Datum: midway between the axles; u along, v up, w outward from the robot's middle plane.

- Job: a watertight half body inside one track loop, housing battery, track motor and electronics.
- Spine face at w 15: 5 mm dowels at (±86.5, 109); M6 bolts at (±114.5, −37.5) and (±95, 105.5).
- Gearmotor: 52 mm diameter, axis (80, 0), mounting face w 63, pilot 32 mm, four self-sealing M5 on a 40 mm circle, as their holes lead into the dry bay. It runs 166 mm inward, through the spine; the other side's motor ends in this bay, 44 mm across at (−80, 0), out to w 103, or 105 with its sockets.
- Greased gear case: 59 mm wide, seated at w 74, reaching out to a pulley at u 185; pins of 10 mm at u 116 and 8 mm at u 60.5; six M3 at (56, ±10), (84, ±26) and (118, ±26).
- Battery 82 × 78 × 136 mm, loaded from outside; a cover closes at w 156, on six M4 at (±62, −41), (±118, 37) and (±45, 109).
- Electronics tray over the battery: 216 mm long, at v 44, out to w 134, with two tongues to the cover and its boards on top.
- Belt teeth pass at v −53.9 and 120.2, on slide rails 7.5 mm thick below and 5 mm above, held by M4 at u ±104 below and ±85 above, w 38 and 134.
- Pulleys: 118 mm, at u ±185. Idlers: 60 mm, at (±133.4, 90.2), on brackets that sit on the hull at w 156, with M4 at (±85.5, 109.5) and (±129, 47).
- Load: 250 N through the belt. Wet outside.
- 20 a year.

This piece has to be a dry box, a motor mount and a gear datum at once, so I mill it from one block of 6061 and anodise it. A welded box would need machining afterwards anyway.

The bay is pocketed from both ends, 48 mm deep from the spine side and 93 mm from outside, so no cutter has to reach through all 141 mm. Its main corners have 10 mm radii. An 11 mm web remains only at the motor, between the dry bay and the gear well, with a seat for a shaft seal.

Floor and roof are 6 mm thick. Their outsides lie at v −46 and 114, which puts the rails just inside the belt teeth. The upper corners are scalloped round the idlers.

Both pin holes are reamed in one clamping, because they set the gear case against the motor shaft. Grooves 2.7 mm wide and 1.5 mm deep run round both open faces for 2 mm sealing cord.

CAD program (build123d, mm):

```python
"""Hull, drawn lying on its spine face: x is u, y is v and z is w, from the brief's datum."""

import math
from build123d import *

PITCH = {3: 0.5, 4: 0.7, 5: 0.8, 6: 1, 8: 1.25, 12: 1.5}  # ISO 261
TAP_DRILL = {3: 2.5, 4: 3.3, 5: 4.2, 6: 5, 8: 6.8, 12: 10.5}
CLEAR = {3: 3.4, 4: 4.5, 5: 5.5, 6: 6.6}  # ISO 273 medium
LEAD_IN = 0.5
PILOT_PLAY = 0.03
CORD_GROOVE_W = 2.7
CORD_GROOVE_DEPTH = 1.5
CORD_LAND = 1.6
AXLE_U = 185
SPINE_W = 15
BAY_U = 117
BAY_FLOOR = -40
BAY_ROOF = 108
BAY_R = 10
BAY_SCALLOP = (100, 63.2, 25)  # the bay's wall bends round the idler
BAY_END = [(95, BAY_FLOOR, BAY_R), (BAY_U, -18, BAY_R), (BAY_U, 53, BAY_R), BAY_SCALLOP, (90, 93.2, BAY_R)]
HULL_OUT, HULL_U, HULL_BOTTOM, HULL_TOP = 156, 123, -46, 114
HULL_SCALLOP = [(93, 74.5, 32), (107, HULL_TOP, 8)]  # room for the idler
HULL_HALF = [(HULL_U, HULL_BOTTOM, 8), (HULL_U, 56.5, 8), *HULL_SCALLOP]
LEDGE_IN, LEDGE_HALF = 100, [(HULL_U, HULL_BOTTOM, 8), (HULL_U, 34.5, BAY_R), (137, 48.1, 5), *HULL_SCALLOP]  # the outer part carries the idler bracket
BAY_HALF = [*BAY_END, (75, BAY_ROOF, BAY_R)]
HATCH_CORNER = [(120, 51.2, BAY_R), BAY_SCALLOP, (93, 84.2, BAY_R), (69, BAY_ROOF, BAY_R)]  # leaves a seat for the idler bracket
WEB_IN, WEB_OUT, GEAR_WELL_R, GEAR_WELL_WALL = 63, 74, 30, 6
BOSS_R, BOSS_RISE = 7.5, 9.6
HULL_BOLTS = [(s * u, v) for s in (1, -1) for u, v in ((114.5, -37.5), (95, 105.5))]
HULL_BOLT_HOLE, HULL_BOLT_HEAD, HULL_BOLT_SEAT = 7, 11, 133
HULL_DOWELS, DOWEL_D, DOWEL_DEPTH = [(86.5, 109), (-86.5, 109)], 5, 7
COVER_FLOOR_U, COVER_ROOF_U, COVER_END_V, COVER_EDGE = 62, 45, 37, 5
COVER_SCREWS = [(s * u, v) for s in (1, -1) for u, v in (
    (COVER_FLOOR_U, HULL_BOTTOM + COVER_EDGE), (HULL_U - COVER_EDGE, COVER_END_V), (COVER_ROOF_U, HULL_TOP - COVER_EDGE))]
BRACKET_SCREWS = [(85.5, 109.5), (129, 47)]
RAIL_END = 13
RAIL_ROWS = (38, 134)
TOP_RAIL, BOTTOM_RAIL = (196, 5, 2.4), (234, 7.5, 3.5)  # length, thickness and screw seat; the screws end blind in the hull's thick corners
GEAR_MODULE = 1.5
RING_TEETH = 64
MID_TEETH = 28
PINION_TEETH = 20
MID_GEAR_U = AXLE_U - GEAR_MODULE * (RING_TEETH + MID_TEETH) / 2
MOTOR_U = MID_GEAR_U - GEAR_MODULE * (MID_TEETH + PINION_TEETH) / 2
MOTOR_PILOT_D, MOTOR_PILOT_L, MOTOR_PCD, MOTOR_SCREW_SEAT = 32, 3, 40, WEB_IN + 5.5
MOTOR_SEAL = (15, 24, 5)
CASE_SCREWS = [(u, s * v) for u, v in ((56, 10), (84, 26), (118, 26)) for s in (1, -1)]
DIAMOND_AT = (60.5, 0)
DIAMOND_D = 8
GEAR_PIN_D = 10
GEAR_PIN_DEPTH = 7.5
DIAMOND_DEPTH = 5.5
DOWN = (Align.CENTER, Align.CENTER, Align.MAX)


def polar(r, degrees):
    return r * math.cos(math.radians(degrees)), r * math.sin(math.radians(degrees))


def bolt_circle(d, count, start=0):
    return [polar(d / 2, start + 360 * k / count) for k in range(count)]


def on(points, z):
    return [(x, y, z) for x, y in points]


def under(points, z):
    """Places for holes and screws that enter from below."""
    return [Location((x, y, z), (180, 0, 0)) for x, y in points]


def rounded(corners, z=0):
    """A polygon of (x, y, corner radius), anticlockwise."""
    arcs = []
    for k, (x, y, r) in enumerate(corners):
        corner = Vector(x, y)
        back, ahead = ((Vector(corners[j % len(corners)][:2]) - corner).normalized() for j in (k - 1, k + 1))
        half = math.acos(back.dot(ahead)) / 2
        arcs.append((corner + back * (r / math.tan(half)), corner + (back + ahead).normalized() * (r / math.sin(half) - r), corner + ahead * (r / math.tan(half))))
    with BuildSketch(Plane.XY.offset(z), mode=Mode.PRIVATE) as shape:
        with BuildLine():
            for k, arc in enumerate(arcs):
                Line(arcs[k - 1][2], arc[0])
                ThreePointArc(*arc)
        make_face()
    return shape.sketch


def both_halves(half):
    return half + [(-x, y, r) for x, y, r in reversed(half)]


def grown(corners, by):
    """The corners of a rounded polygon that lies further out by so much."""
    out = []
    for k, (x, y, r) in enumerate(corners):
        corner = Vector(x, y)
        a, b = (corner - Vector(corners[k - 1][:2])).normalized(), (Vector(corners[(k + 1) % len(corners)][:2]) - corner).normalized()
        corner += Vector(a.Y + b.Y, -a.X - b.X) * (by / (1 + a.dot(b)))
        out.append((corner.X, corner.Y, r + math.copysign(by, a.cross(b).Z)))
    return out


def cord_groove(corners, z):
    with BuildSketch(Plane.XY.offset(z), mode=Mode.PRIVATE) as groove:
        add(rounded(grown(corners, CORD_LAND + CORD_GROOVE_W)))
        add(rounded(grown(corners, CORD_LAND)), mode=Mode.SUBTRACT)
    return groove.sketch


def bore(d, depth):
    Cylinder(d / 2, depth, align=DOWN, mode=Mode.SUBTRACT)


def tapped(size, depth):
    bore(size, depth)
    bore(TAP_DRILL[size], depth + 2 * PITCH[size])


def mouth(d):
    """The lead-in of a bore."""
    Cone(d / 2 - LEAD_IN, d / 2 + LEAD_IN, 2 * LEAD_IN, align=DOWN, mode=Mode.SUBTRACT)


def rail_holes(length):
    return [(s * (length / 2 - RAIL_END), 0) for s in (1, -1)]


def boss(u, v, along):
    """A screw boss on the wall of the bay, which runs that way."""
    du, dv = along[0] * BOSS_RISE, along[1] * BOSS_RISE
    return [(u - du, v - dv, BAY_R), (u - dv, v + du, BOSS_R), (u + du, v + dv, BAY_R)]


WELL_R = GEAR_WELL_R + GEAR_WELL_WALL
INNER_BAY = both_halves(BAY_HALF)
OUTER_BAY = [(MOTOR_U - WELL_R, BAY_FLOOR, BAY_R), (MOTOR_U - WELL_R, WELL_R, WELL_R), (BAY_U - 12, WELL_R, BAY_R),
             *HATCH_CORNER, *boss(COVER_ROOF_U, BAY_ROOF, (-1, 0)), *boss(-COVER_ROOF_U, BAY_ROOF, (-1, 0)), *both_halves(HATCH_CORNER)[len(HATCH_CORNER):],
             *boss(-BAY_U, COVER_END_V, (0, -1))[1:], *INNER_BAY[-2:], *boss(-COVER_FLOOR_U, BAY_FLOOR, (1, 0))]
MOTOR_HOLES = [(MOTOR_U + x, y) for x, y in bolt_circle(MOTOR_PCD, 4, 45)]
BOTTOM_RAILS, TOP_RAILS = ([Location((0, v, w), (a, 0, 0)) for w in RAIL_ROWS] for v, a in ((HULL_BOTTOM, 90), (HULL_TOP, -90)))
RAILS = [(place, BOTTOM_RAIL) for place in BOTTOM_RAILS] + [(place, TOP_RAIL) for place in TOP_RAILS]
RAIL_HOLES = [place * Pos(*hole) for place, rail in RAILS for hole in rail_holes(rail[0])]
BRACKET_HOLES = [(s * u, v) for s in (1, -1) for u, v in BRACKET_SCREWS]
THREAD = {3: 8, 4: 9, 5: 11, 6: 13, 8: 16}  # depth of a blind thread

with BuildPart() as hull:
    extrude(rounded(both_halves(HULL_HALF), SPINE_W), HULL_OUT - SPINE_W)
    extrude(rounded(both_halves(LEDGE_HALF), LEDGE_IN), HULL_OUT - LEDGE_IN)
    extrude(rounded(INNER_BAY, SPINE_W), WEB_IN - SPINE_W, mode=Mode.SUBTRACT)
    extrude(rounded(OUTER_BAY, WEB_IN), HULL_OUT - WEB_IN, mode=Mode.SUBTRACT)
    with BuildSketch(Plane.XY.offset(WEB_OUT)):  # the gear well opens toward the driven pulley
        SlotCenterPoint((HULL_U, 0), (MOTOR_U, 0), 2 * GEAR_WELL_R)
    extrude(amount=HULL_OUT - WEB_OUT, mode=Mode.SUBTRACT)
    extrude(cord_groove(INNER_BAY, SPINE_W), CORD_GROOVE_DEPTH, mode=Mode.SUBTRACT)
    extrude(cord_groove(OUTER_BAY, HULL_OUT), -CORD_GROOVE_DEPTH, mode=Mode.SUBTRACT)
    with Locations((MOTOR_U, 0, WEB_OUT)):
        bore(MOTOR_SEAL[1], MOTOR_SEAL[2] + 0.5)
        bore(MOTOR_SEAL[0] + 5, WEB_OUT - WEB_IN)
    with Locations(*under([(MOTOR_U, 0)], WEB_IN)):
        bore(MOTOR_PILOT_D, MOTOR_PILOT_L + 0.5)
    with Locations(*on(MOTOR_HOLES, WEB_OUT)):
        bore(9.5, WEB_OUT - MOTOR_SCREW_SEAT)
        bore(CLEAR[5], WEB_OUT - WEB_IN)
    for place, d, depth in (((MID_GEAR_U, 0), GEAR_PIN_D, GEAR_PIN_DEPTH), (DIAMOND_AT, DIAMOND_D, DIAMOND_DEPTH)):
        with Locations((*place, WEB_OUT)):
            bore(d + PILOT_PLAY, depth)
            mouth(d + PILOT_PLAY)
    with Locations(*on(CASE_SCREWS, WEB_OUT)):
        tapped(3, THREAD[3])
    with Locations(*on(HULL_BOLTS, HULL_OUT)):
        CounterBoreHole(HULL_BOLT_HOLE / 2, HULL_BOLT_HEAD / 2, HULL_OUT - HULL_BOLT_SEAT)
    with Locations(*on(COVER_SCREWS + BRACKET_HOLES, HULL_OUT)):
        tapped(4, THREAD[4])
    with Locations(*under(HULL_DOWELS, SPINE_W)):
        bore(DOWEL_D + PILOT_PLAY, DOWEL_DEPTH)
    with Locations(*RAIL_HOLES):
        tapped(4, THREAD[4])

result = hull.part
```
